One plate joins a robot arm to its lift. Datum: u right from midway between the rails, v up from the lower edge, w forward from the guide blocks' faces.

Behind: four blocks, 60 mm wide, at u ±115, v 55 and 425, M8 on 40 × 40; two end-stop strikers, 112 × 28.6 mm, centred at u −22, v 14 and 466, M12 at ±32.

In front, at w 51.4: the arm, M12 at u ±100, v 201, 313, 381 and u 0, v 426, pins at u ±100, v 237; a gearbox plate, M10 at u ±150, v 22, 82, 142, pivot pin at u 0, v 160; a cable bracket, M8 at u 146 and 182, v 231 and 271; an oil pump, M6 at u 116 and 188, v 424 and 462; an oil distributor, M6 at u −128 and −8, v 466. Four M10 screw heads, Ø16 and 10 mm high, stand out behind the gearbox plate at u ±58, v 20 and 136.

A Ø90 pinion passes at u 0, v 78. Bellows frames meet the edges at v 0 and 480, M5 at u 0 and ±140, w 39.4. A jack block hangs under the lower edge, M6 at u 82 and 118, w 42. Skirts close both sides, M5 at v 36, 240, 444, w 26. Oil hoses of 4 mm run behind.

Tilt 3 kN·m, yaw 3.45 kN·m. 200 yearly.

Yaw puts 3,450 / 0.23 / 2 = 7.5 kN on a block, and tilt adds 3,000 / 0.37 / 2 = 4.1 kN. All four seats must lie in one plane, so the plate is one piece of 6061, with seats and datum edge milled in one set-up. It weighs about 22 kg before its holes. Steel would be nearly three times that, and the lift carries it on every stroke.

It spans u −172 to 200, the right side being wider for the pump and the bracket. M8 screws from the front hold the blocks, with their heads sunk 10 mm.

On the back a land stands 4 mm proud. Its edge at u 85 locates the right-hand blocks, and its ends back up the strikers against a blow. Between the seats a hollow 10 mm deep gives the oil hoses room, and a 48 × 30 mm window lets them through.

A Ø96 hole passes the pinion. Pins sit in reamed holes.

The part in CadQuery (millimetres):

```python
"""Carriage plate."""

import math
import cadquery as cq

FIT = 0.02  # a hole that grips a dowel or a bearing is so much under size, one that slides over it so much over
PITCH = {3: 0.5, 4: 0.7, 5: 0.8, 6: 1, 8: 1.25, 10: 1.5, 12: 1.75, 16: 2, 20: 2.5, 36: 1.5}
TAP_DRILL = {3: 2.5, 4: 3.3, 5: 4.2, 6: 5, 8: 6.8, 10: 8.5, 12: 10.2, 16: 14, 20: 17.5, 36: 34.5}
CLEAR = {3: 3.4, 4: 4.5, 5: 5.5, 6: 6.6, 8: 9, 10: 11, 12: 13.5, 16: 17.5, 20: 22}
SINK = {4: 8, 5: 10, 6: 11, 8: 14, 10: 18, 12: 20, 16: 26}
UP, DOWN, RIGHT, LEFT, BACK, FORTH = (0, 0, 1), (0, 0, -1), (1, 0, 0), (-1, 0, 0), (0, 1, 0), (0, -1, 0)
ON_BASE = (True, True, False)


def ring(pcd, count, start=0, x=0, y=0):
    """Points on a pitch circle."""
    turns = [math.radians(start + 360 * k / count) for k in range(count)]
    return [(x + pcd / 2 * math.cos(t), y + pcd / 2 * math.sin(t)) for t in turns]


def grid(xs, ys):
    return [(x, y) for x in xs for y in ys]


def both(v, about=0):
    return (about - v, about + v)


def level(points, z):
    return [(x, y, z) for x, y in points]


def ream_drill(d):
    return round(d) - (0.2 if d < 13 else 0.5)


def counterbored(name, m, points, top, thickness, sunk, way=DOWN):
    """Clearance holes for socket screws, and the counterbores for their heads."""
    return [(name, "drill", CLEAR[m], thickness, level(points, top), way), (name + " heads", "sink", SINK[m], sunk, level(points, top), way)]


TUBE_FRONT = -101.6
FRAME_SCREWS = grid((-198,), (-140, 0, 140))
RAIL_Y = 115
STRIP_THICK = 12
SHOULDER = 4
STRIP_FACE = TUBE_FRONT - STRIP_THICK
BLOCK_WIDE = 60
BLOCK_HIGH = 45
BLOCK_SCREWS = grid(both(20), both(20))
STRIKER_U = -22
STRIKER_WIDE = 112
STRIKER_HIGH = 28.575
STRIKER_SCREWS = both(32)
CARRIAGE_X, CARRIAGE_FRONT, CARRIAGE_Z = STRIP_FACE - BLOCK_HIGH, -210, 1765
CARRIAGE_U, CARRIAGE_HIGH, CARRIAGE_THICK = (-172, 200), 480, CARRIAGE_X - CARRIAGE_FRONT
BLOCK_V = (55, 425)
LAND_U, HOLLOW_V, HOLLOW_DEEP = (STRIKER_U - STRIKER_WIDE / 2, RAIL_Y - BLOCK_WIDE / 2), both(140, CARRIAGE_HIGH / 2), 10
STRIKER_V = (STRIKER_HIGH / 2, CARRIAGE_HIGH - STRIKER_HIGH / 2)
SKIRT_SCREWS = grid((36, 240, 444), (26,))
DRIVE_AT, PIVOT_AT, PINION_WAY = (0, 78), (0, 160), 96
MOUNT_SCREWS = grid(both(150), (22, 82, 142))
JACK_U = 100
JACK_SCREWS = grid(both(18), (42,))
GEARBOX_PCD = 165
OIL_WINDOW = (48, 30)
OIL_WINDOW_AT = (-59.5, 426)
OIL_WINDOW_CORNER = 9
PUMP_AT, PUMP_SCREWS = (152, 440), grid(both(36), (-16, 22))
DISTRIBUTOR_AT, DISTRIBUTOR_SCREWS = (-68, 466), grid(both(60), (0,))
MOVING_SCREWS = grid((-146, -182), (2036, 1996))
INNER_Z = 1976
FLANGE_ROOT_SCREWS = grid(both(100), (-10, 102, 170))
LUG_SCREW = (0, 215)
ROOT_DOWELS = grid(both(100), (26,))
ROOT_SCREWS = [*FLANGE_ROOT_SCREWS, LUG_SCREW]


def on_carriage(points):
    """Points given as y and z of the robot, as u and v of the carriage."""
    return [(-y, z - CARRIAGE_Z) for y, z in points]


def around(at, points):
    return [(at[0] + u, at[1] + v) for u, v in points]


def in_face(name, kind, d, depth, points):
    return (name, kind, d, depth, level(points, CARRIAGE_THICK), DOWN)


GEARBOX_SCREWS = ring(GEARBOX_PCD, 4, 45, *DRIVE_AT)
CARRIAGE_HOLES = [
    in_face("pinion way", "sink", PINION_WAY, CARRIAGE_THICK + SHOULDER, [DRIVE_AT]),
    *counterbored("block screws", 8, [p for at in grid(both(RAIL_Y), BLOCK_V) for p in around(at, BLOCK_SCREWS)], CARRIAGE_THICK, CARRIAGE_THICK, 10),
    in_face("rooms for the gearbox's screws", "sink", 20, 12, GEARBOX_SCREWS),
    in_face("pivot dowel", "ream", 10 - FIT, 24, [PIVOT_AT]),
    in_face("gearbox plate screws", "tap", 10, 23, MOUNT_SCREWS),
    in_face("link screws", "tap", 12, 22, on_carriage([(y, INNER_Z + z) for y, z in ROOT_SCREWS])),
    in_face("link dowels", "ream", 10 - FIT, 18, on_carriage([(y, INNER_Z + z) for y, z in ROOT_DOWELS])),
    in_face("bracket screws", "tap", 8, 17, on_carriage(MOVING_SCREWS)),
    in_face("oiler screws", "tap", 6, 15, around(PUMP_AT, PUMP_SCREWS) + around(DISTRIBUTOR_AT, DISTRIBUTOR_SCREWS)),
    ("striker screws", "tap", 12, 28, level(grid([STRIKER_U + u for u in STRIKER_SCREWS], STRIKER_V), 0), UP),
    ("jack block screws", "tap", 6, 15, [(JACK_U + u, 0, w) for u, w in JACK_SCREWS], BACK),
    *[(name + " frame screws", "tap", 5, 12, [(-y, v, CARRIAGE_X - x) for x, y in FRAME_SCREWS], way) for name, v, way in (("lower", 0, BACK), ("upper", CARRIAGE_HIGH, FORTH))],
    *[(name + " skirt screws", "tap", 5, 12, [(u, v, w) for v, w in SKIRT_SCREWS], way) for name, u, way in zip(("far", "near"), CARRIAGE_U, (RIGHT, LEFT))],
]


def cut_holes(body, families):
    """Cuts families of holes into the body. A blind thread's drill goes three pitches deeper."""
    for name, kind, d, depth, spots, way in families:
        places = cq.Workplane().pushPoints([cq.Plane(p, normal=way).location for p in spots])
        body = body.cut(places.cylinder(depth, d / 2, centered=ON_BASE, combine=False))
        if kind == "tap":
            body = body.cut(places.cylinder(depth + 3 * PITCH[d], TAP_DRILL[d] / 2, centered=ON_BASE, combine=False))
        if kind == "ream":
            body = body.cut(places.cylinder(depth + 1.5, ream_drill(d) / 2, centered=ON_BASE, combine=False))
    return body


def block(xs, ys, zs):
    return cq.Workplane(origin=(xs[0], ys[0], zs[0])).box(xs[1] - xs[0], ys[1] - ys[0], zs[1] - zs[0], centered=False)


oil_window = (
    cq.Workplane(origin=(*OIL_WINDOW_AT, 0))
    .box(*OIL_WINDOW, 2 * CARRIAGE_THICK)
    .edges("|Z")
    .fillet(OIL_WINDOW_CORNER)
)

plate = (
    block(CARRIAGE_U, (0, CARRIAGE_HIGH), (0, CARRIAGE_THICK))
    .edges("|Z")
    .fillet(2)
    .union(block(LAND_U, (STRIKER_HIGH, CARRIAGE_HIGH - STRIKER_HIGH), (-SHOULDER, 0)))
    .cut(block(CARRIAGE_U, HOLLOW_V, (-SHOULDER, HOLLOW_DEEP)))
    .cut(oil_window)
)

result = cut_holes(plate, CARRIAGE_HOLES)
```
